- One of two mirrored side plates of an aircraft's landing leg, which hangs from an arm tube.
- Datum: tube axis midway between the leg's two clamps, x outward, y up, z from the leg's middle plane.
- Clamps: flat feet at z = 14.5 mm, M3 screws at (±22, ±15.5).
- Spacer: end face at z = 5, M3 thread at (85.6, -258).
- Foot bush: end face at z = 5, M2 screw at (113.5, -315). The foam foot has a bed of 10 mm radius round that screw. The floor is at y = -345.
- With all legs set alike, the pair carries 45 N at rest and 134 N in a hard landing, upward at the foot.
- Low mass matters. Used on damp grass.
- 4,500 a year, and as many mirrored.

A long thin strut fails by buckling, so stiffness picks the material. In 1.9 mm 6061-T6 the pair should buckle near 170 N, an estimate to be tested. Phenolic laminate, about 8 GPa against 69, would give way near 20 N, less than the load at rest.

The plate is laser-cut as a truss, with 7 mm chords and windows between the braces, then anodised black. It ends in a round toe of 10 mm radius that stands in the foot's bed.

Clamps and spacer faces differ by 9.5 mm in z. Two opposite bends of 2.7 degrees, at y = -36 and -240, with a 6 mm inside radius, take up the step. Both ends stay parallel to the middle plane, so all screw heads and nuts seat square.

Holes are 3.5 mm at the clamps, 3.2 mm at the spacer and 2.2 mm at the toe.

CAD program (CadQuery, mm):

```python
"""Right leg plate. z runs from the leg's middle plane. The head lies flat on the clamps, the shin on spacer and bush."""

import math
import cadquery as cq

CORNER_R = 1.5  # corners of the truss windows
M3_HOLE = 3.2
M2_HOLE = 2.2
CLAMP_H = 14.5  # from the tube's axis to the plate
CLAMP_SPAN = 31  # between its two screws
CLAMP_HOLE = 3.5
WINDOW_R = 3
LEG_H, LEG_W = 345, 150
LEG_CLAMPS = 44
LEG_EAR_R = 4.5
LEG_EDGE, LEG_TOP = LEG_CLAMPS / 2 + LEG_EAR_R, CLAMP_SPAN / 2 + LEG_EAR_R
LEG_SADDLE = 4
TOE_R = 10
TOE = (LEG_W - LEG_EDGE - TOE_R, LEG_TOP - LEG_H + TOE_R)
INNER_KNEE, OUTER_KNEE = -86, -78
CHORD, WEB = 7, 6
LEG_EYE, LEG_SLOT_W = (30, 20), 5
BRACE_TOP = -24
CROSS_BRACE = (-124, -176)  # its upper edge on the inner and the outer chord
CROSS_BRACE_H = 14
SPACER_Y, SPACER_RUNG = -258, 13
LAST_WINDOW_END = -302
LUG, LUG_H = (-168, -196), 1.5
SPACER_L = 10
LEG_SHEET, LEG_BEND_R, LEG_BENDS = 1.9, 6, (-36, -240)


def shin_slope(side):
    """The angle from plumb of the inner (-1) or outer (1) edge, which runs from its knee to a tangent on the toe."""
    dx, dy = TOE[0] - side * LEG_EDGE, (OUTER_KNEE if side > 0 else INNER_KNEE) - TOE[1]
    return math.atan2(dx, dy) + side * math.asin(TOE_R / math.hypot(dx, dy))


def on_chord(side, y, inset=CHORD):
    """The point at height y that lies inset inside the inner (-1) or outer (1) edge of the shin."""
    slope, knee = shin_slope(side), OUTER_KNEE if side > 0 else INNER_KNEE
    return side * LEG_EDGE + (knee - y) * math.tan(slope) - side * inset / math.cos(slope), y


def on_toe(side):
    return TOE[0] + side * TOE_R * math.cos(shin_slope(side)), TOE[1] + side * TOE_R * math.sin(shin_slope(side))


def shin_edge(side):
    top, bottom = LUG
    return [(side * LEG_EDGE, OUTER_KNEE if side > 0 else INNER_KNEE), on_chord(side, top + WEB, 0), on_chord(side, top, -LUG_H),
            on_chord(side, bottom, -LUG_H), on_chord(side, bottom - WEB, 0), on_toe(side)]


SPACER = ((on_chord(1, SPACER_Y)[0] + on_chord(-1, SPACER_Y)[0]) / 2, SPACER_Y)
LEG_SCREWS = [(i * LEG_CLAMPS / 2, j * CLAMP_SPAN / 2) for j in (1, -1) for i in (1, -1)]


def leg_windows():
    x, rung = LEG_EDGE - CHORD, SPACER_RUNG / 2
    return [[(-x, BRACE_TOP - WEB / 2), (x - WEB, OUTER_KNEE - WEB / 2), (-x, OUTER_KNEE + WEB / 2)],
            [(WEB - x + CORNER_R, BRACE_TOP), (x, OUTER_KNEE + WEB / 2), (x, BRACE_TOP)],
            [on_chord(-1, INNER_KNEE + WEB / 2), on_chord(1, INNER_KNEE - WEB / 2), on_chord(1, CROSS_BRACE[1]), on_chord(-1, CROSS_BRACE[0])],
            [on_chord(-1, CROSS_BRACE[0] - 2 * CROSS_BRACE_H), on_chord(1, CROSS_BRACE[1] - CROSS_BRACE_H), on_chord(1, SPACER_Y + rung), on_chord(-1, SPACER_Y + rung)],
            [on_chord(-1, SPACER_Y - rung), on_chord(1, SPACER_Y - rung), on_chord(1, LAST_WINDOW_END), on_chord(-1, LAST_WINDOW_END)]]


def leg_prism(height):
    """The leg's outline with all its openings, from the middle plane up."""
    ear_x, ear_y = LEG_SCREWS[0]
    saddle = ear_x - LEG_EAR_R / 2
    ear_mid = LEG_EAR_R * math.sqrt(0.5)
    leg = (
        cq.Workplane("XY")
        .moveTo(LEG_EDGE, ear_y)
        .polyline(shin_edge(1), includeCurrent=True)
        .threePointArc((TOE[0], TOE[1] - TOE_R), on_toe(-1))
        .polyline([*shin_edge(-1)[-2::-1], (-LEG_EDGE, ear_y)], includeCurrent=True)
        .threePointArc((-ear_x - ear_mid, ear_y + ear_mid), (-ear_x, LEG_TOP))
        .lineTo(-saddle, LEG_TOP)
        .threePointArc((0, LEG_TOP - LEG_SADDLE), (saddle, LEG_TOP))
        .lineTo(ear_x, LEG_TOP)
        .threePointArc((ear_x + ear_mid, ear_y + ear_mid), (LEG_EDGE, ear_y))
        .close()
        .extrude(height)
    )
    leg = leg.cut(cq.Workplane("XY").rect(*LEG_EYE).extrude(height).edges("|Z").fillet(WINDOW_R))
    leg = leg.cut(cq.Workplane("XY").pushPoints([(0, -ear_y)]).slot2D(LEG_EYE[0], LEG_SLOT_W).extrude(height))
    for corners in leg_windows():
        leg = leg.cut(cq.Workplane("XY").polyline(corners).close().extrude(height).edges("|Z").fillet(CORNER_R))
    for places, hole in ((LEG_SCREWS, CLAMP_HOLE), ([SPACER], M3_HOLE), ([TOE], M2_HOLE)):
        leg = leg.cut(cq.Workplane("XY").pushPoints(places).circle(hole / 2).extrude(height))
    return leg


head, shin = CLAMP_H + LEG_SHEET / 2, (SPACER_L + LEG_SHEET) / 2
half = LEG_SHEET / 2
inner_r, middle_r, outer_r = LEG_BEND_R, LEG_BEND_R + half, LEG_BEND_R + LEG_SHEET
bend = math.atan2(head - shin, LEG_BENDS[0] - LEG_BENDS[1])
setback = middle_r * math.tan(bend / 2)  # from the bend's corner to the start of its arc
head_axis = (LEG_BENDS[0] + setback, head - middle_r)
shin_axis = (LEG_BENDS[1] - setback, shin + middle_r)


def on_bend(axis, radius, angle):
    """The point of a bend where the sheet slopes by angle; a negative radius lies below the axis."""
    return axis[0] - radius * math.sin(angle), axis[1] + radius * math.cos(angle)


sheet = (
    cq.Workplane("YZ", origin=(-LEG_W, 0, 0))
    .moveTo(2 * LEG_TOP, head + half)
    .lineTo(*on_bend(head_axis, outer_r, 0))
    .threePointArc(on_bend(head_axis, outer_r, bend / 2), on_bend(head_axis, outer_r, bend))
    .lineTo(*on_bend(shin_axis, -inner_r, bend))
    .threePointArc(on_bend(shin_axis, -inner_r, bend / 2), on_bend(shin_axis, -inner_r, 0))
    .lineTo(-LEG_H, shin + half)
    .lineTo(-LEG_H, shin - half)
    .lineTo(*on_bend(shin_axis, -outer_r, 0))
    .threePointArc(on_bend(shin_axis, -outer_r, bend / 2), on_bend(shin_axis, -outer_r, bend))
    .lineTo(*on_bend(head_axis, inner_r, bend))
    .threePointArc(on_bend(head_axis, inner_r, bend / 2), on_bend(head_axis, inner_r, 0))
    .lineTo(2 * LEG_TOP, head - half)
    .close()
    .extrude(2 * LEG_W)
)

result = sheet.intersect(leg_prism(2 * head))
```
